A drone's folding arm butts against its frame, and a hand lever must pull the joint tight with 4 kN. Design the lever, one for all four arms.

Datum: the butt face's centre; u outward along the arm, v toward the hinge, w along the hinge pin. Positions with the lever shut:
- Pivot: 6 mm pin at u = -11, v = -35, through frame lugs 16 mm wide over all.
- Arm: two rollers, 13 mm across, at u = 14, v = -36, between w = 8.1 and 11.1 on each side. A lug 8 mm wide ends at v = -52.4, from u = 4 to 24, as the shut stop.
- Open stop: a frame pad facing outward at u = -23, v = -51, met after 28 degrees.
- Detector: 8 mm face at u = 21.5, v = -24.5, at w = +22.5 or -22.5 depending on the arm. It needs metal 0.5 mm away only when shut.
- A catch snaps over the tip at u = 96, v = -55.

About 90 N by hand. Mist and grit. 80,000 a year.

With 4 kN on two rollers, I want a hook in each cheek of a channel that straddles the lugs. It is pressed from 2.5 mm 420 stainless in a progressive die and then hardened. The cheeks are 16.6 mm apart inside, so they clear the 16 mm lugs and run on the rollers.

Each hook's face lies at u = 20.5, touching its roller. The pull passes 1 mm outside the pivot, so 4 kN x 1 mm = 4 N m holds the lever shut, with its web on the arm's lug.

The weakest place is under the roller slot, where 11.4 mm of channel depth is left. The pull acts some 15 mm off that section's centre, and bends it to about 500 MPa. Hardened 420 bears that, and soft sheet would not.

The grip ends 107 mm from the pivot. A flag is bent out from each hook, because the detector may be on either side. A tongue at the heel meets the open stop.

CAD program (OpenSCAD, mm):

```openscad
// Lock lever. A channel whose two hooks roll over the arm's two rollers and come to rest past dead centre, with the web on the lug; only then does a flag face the detector.

$fn = 96;
eps = 0.01;

PIVOT = [-11, -35];
LOCK_PIN_D = 6;
CATCH = [14, -36.5];  // middle of the pin that carries the rollers; they sit 0.5 off it, at v = -36
ROLLER_D = 13;
LEVER_T = 2.5;
LEVER_R = 3.75;
LEVER_BACK = -55;
LEVER_INSIDE = 8.3;
LEVER_HEEL = -6;
LEVER_TIP = 96;
LEVER_LIFT = 28;
LEVER_WEB = LEVER_BACK + LEVER_T;
CHEEK_FOOT = LEVER_BACK + 7.5;
HOOK_U = CATCH[0] + ROLLER_D / 2;
FLAG_U = [22, 30];  // bent out from each hook's tip, for the detector
FLAG_FOOT = -30.5;
FLAG_W = 27;
CHEEK = [
    [LEVER_TIP, CHEEK_FOOT, 0], [92, -44.5, 3], [46, -42, 10],
    [FLAG_U[1], FLAG_FOOT - 1, 0], [FLAG_U[0], FLAG_FOOT - 1, 0],
    [HOOK_U, -33.5, 2], [HOOK_U, -43.6, 3], [6, -43.6, 3], [6, -28.5, 2],
    [-18, -28.5, 5], [-18, CHEEK_FOOT, 5], [LEVER_HEEL, CHEEK_FOOT, 1.1]
];  // u, v, radius
LEVER_STOP = [-23, -51];  // the lifted lever's tongue meets this pad
TONGUE_W = 4;
TONGUE_U = PIVOT[0] + (LEVER_STOP[0] - PIVOT[0] - (LEVER_BACK - PIVOT[1]) * sin(LEVER_LIFT)) / cos(LEVER_LIFT);

t = LEVER_T;
r = LEVER_R;
outer = LEVER_INSIDE + LEVER_T;
channel = [
    [0, -outer, 0], [0, -LEVER_INSIDE, 0], [LEVER_WEB, -LEVER_INSIDE, r], [LEVER_WEB, LEVER_INSIDE, r],
    [0, LEVER_INSIDE, 0], [0, outer, 0], [LEVER_BACK, outer, r + t], [LEVER_BACK, -outer, r + t]
];
flag = [
    [FLAG_FOOT - 1 - eps, LEVER_INSIDE, 0], [FLAG_FOOT + r + t, LEVER_INSIDE, r + t],
    [FLAG_FOOT + r + t, FLAG_W, 0], [FLAG_FOOT + r, FLAG_W, 0],
    [FLAG_FOOT + r, outer, r], [FLAG_FOOT - 1 - eps, outer, 0]
];

function xy(p) = [p[0], p[1]];
function unit(v) = v / norm(v);

// Points of the arc of radius r that rounds corner p, between its neighbours.
function arc(before, p, after, r) =
    let (
        a = unit(before - p),
        b = unit(after - p),
        turn = 180 - acos(a * b),
        way = sign(cross(-a, b)),
        centre = p + unit(a + b) * r / cos(turn / 2),
        s = p + a * r * tan(turn / 2) - centre,
        n = ceil($fn * turn / 360)
    )
    [for (i = [0 : n])
        let (w = way * turn * i / n)
        centre + [s[0] * cos(w) - s[1] * sin(w), s[0] * sin(w) + s[1] * cos(w)]];

// An outline whose corners are [x, y, radius].
module rounded_outline(corners) {
    n = len(corners);
    polygon([
        for (i = [0 : n - 1])
            let (p = corners[i])
            each p[2] == 0
                ? [xy(p)]
                : arc(xy(corners[(i + n - 1) % n]), xy(p), xy(corners[(i + 1) % n]), p[2])
    ]);
}

// Sketch in y, z; height along +x.
module facing_x() {
    rotate([90, 0, 90]) children();
}

module lever() {
    difference() {
        union() {
            intersection() {
                facing_x()
                    linear_extrude(height = 2 * (LEVER_TIP + 1), center = true)
                        rounded_outline(channel);
                linear_extrude(height = 2 * (outer + 1), center = true)
                    rounded_outline(concat(
                        [[LEVER_HEEL, LEVER_BACK - 1, 0], [LEVER_TIP, LEVER_BACK - 1, 0]],
                        CHEEK
                    ));
            }
            for (side = [0, 1])
                mirror([0, 0, side])
                    translate([FLAG_U[0], 0, 0])
                        facing_x()
                            linear_extrude(height = FLAG_U[1] - FLAG_U[0])
                                rounded_outline(flag);
            translate([TONGUE_U, LEVER_BACK, -TONGUE_W / 2])
                cube([LEVER_HEEL - TONGUE_U + eps, LEVER_T, TONGUE_W]);
        }
        translate([PIVOT[0], PIVOT[1], 0])
            cylinder(d = LOCK_PIN_D + 0.15, h = 2 * (outer + eps), center = true);
    }
}

lever();
```
